The connector box at the back of a robot's base is closed by a flat steel panel, 2 mm thick. Coolant spray and dust must stay out (IP65), at 5 to 55 °C. Design the seal between the two. Positions are across and up from the panel's centre.

- The box has a milled face at least 192 mm wide, around an opening of 154 × 178 mm with 12 mm corners.
- The panel is 188 × 212 mm with 6 mm corners.
- Ten M5 screws hold it: at (±86, ±98), (±29, ±98) and (±86, 0).
- A steel washer, 10 mm across and 1 mm thick, lies round each screw between box and panel, and takes the clamping force.
- Fitters open the panel for service, so the seal must come off and go back.
- 1,500 a year.

Because the washers fix the gap at 1 mm, the seal only has to fill it with a steady pressure. A solid rubber sheet would push hard enough to bow a 2 mm panel between screws up to 98 mm apart. Closed-cell foam does not, and takes up no water.

I choose 1.5 mm sheet, which the washers let the screws squeeze by a third. Fitters cannot overtighten it.

The outline follows the panel and the window follows the box's opening, which gives a land 17 mm wide. The ten holes are 10 mm, so the washers lie in them and are held in place while the panel goes on. Foam remains on both sides of each hole, 4 mm toward the opening and 3 mm toward the edge.

It is a flat shape with round holes, cut in one stroke on a steel-rule die.

The model, in build123d:

```python
"""Panel gasket."""

import math
from build123d import *

def polar(r, angle, x=0, y=0):
    return x + r * math.cos(math.radians(angle)), y + r * math.sin(math.radians(angle))


def corners(x, y):
    return [(x, y), (-x, y), (-x, -y), (x, -y)]


WASHERS = {4: (9, 4.3, 0.8), 5: (10, 5.3, 1), 6: (12, 6.4, 1.6), 20: (37, 21, 3)}  # ISO 7089
PANEL_GASKET = 1.5
PANEL_HALF = 94
PANEL_HIGH = 106
PANEL_SCREWS = [*corners(86, 98), *corners(29, 98), (86, 0), (-86, 0)]
WINDOW_HALF, WINDOW_HIGH = 77, 89


def hull(plane, circles, inset=0):
    """The outline that a band takes round circles (u, v, r)."""
    circles = [(u, v, r - inset) for u, v, r in circles]
    if len(circles) == 1:
        return Wire([Edge.make_circle(circles[0][2], plane.shift_origin(plane.from_local_coords(circles[0][:2])))])
    mu, mv = (sum(c[i] for c in circles) / len(circles) for i in (0, 1))
    circles.sort(key=lambda c: (math.atan2(c[1] - mv, c[0] - mu) + 0.001) % math.tau)
    pairs = list(zip(circles, circles[1:] + circles[:1]))
    normals = [math.degrees(math.atan2(b[1] - a[1], b[0] - a[0]) - math.acos((a[2] - b[2]) / math.dist(a[:2], b[:2]))) for a, b in pairs]
    on = lambda c, angle: plane.from_local_coords(polar(c[2], angle, c[0], c[1]))
    edges = []
    for k, (a, b) in enumerate(pairs):
        edges.append(Edge.make_three_point_arc(on(a, normals[k - 1]), on(a, normals[k - 1] + (normals[k] - normals[k - 1]) % 360 / 2), on(a, normals[k])))
        edges.append(Edge.make_line(on(a, normals[k]), on(b, normals[k])))
    return Wire(edges)


def oblong(u0, u1, v0, v1, r):
    return [(u, v, r) for u in (u0 + r, u1 - r) for v in (v0 + r, v1 - r)]


def machine(cuts):
    """Takes the features off the piece that is being built."""
    for cut in cuts:
        add(cut.solids(), mode=Mode.SUBTRACT)


def plate(circles, holes):
    """A flat outline round circles, with round holes [(diameter, points)]."""
    with BuildSketch() as flat:
        add(Face(hull(Plane.XY, circles)))
        for d, points in holes:
            with Locations(*points):
                Circle(d / 2, mode=Mode.SUBTRACT)
    return flat.sketch


PANEL_OUTLINE = oblong(-PANEL_HALF, PANEL_HALF, -PANEL_HIGH, PANEL_HIGH, 6)


def panel_gasket_flat():
    return plate(PANEL_OUTLINE, [(WASHERS[5][0], PANEL_SCREWS)]) - Face(hull(Plane.XY, oblong(-WINDOW_HALF, WINDOW_HALF, -WINDOW_HIGH, WINDOW_HIGH, 12)))


flat = panel_gasket_flat()
thickness = PANEL_GASKET
cuts = ()

with BuildPart() as piece:
    extrude(flat, thickness)
    machine(cuts)

result = piece.part
```
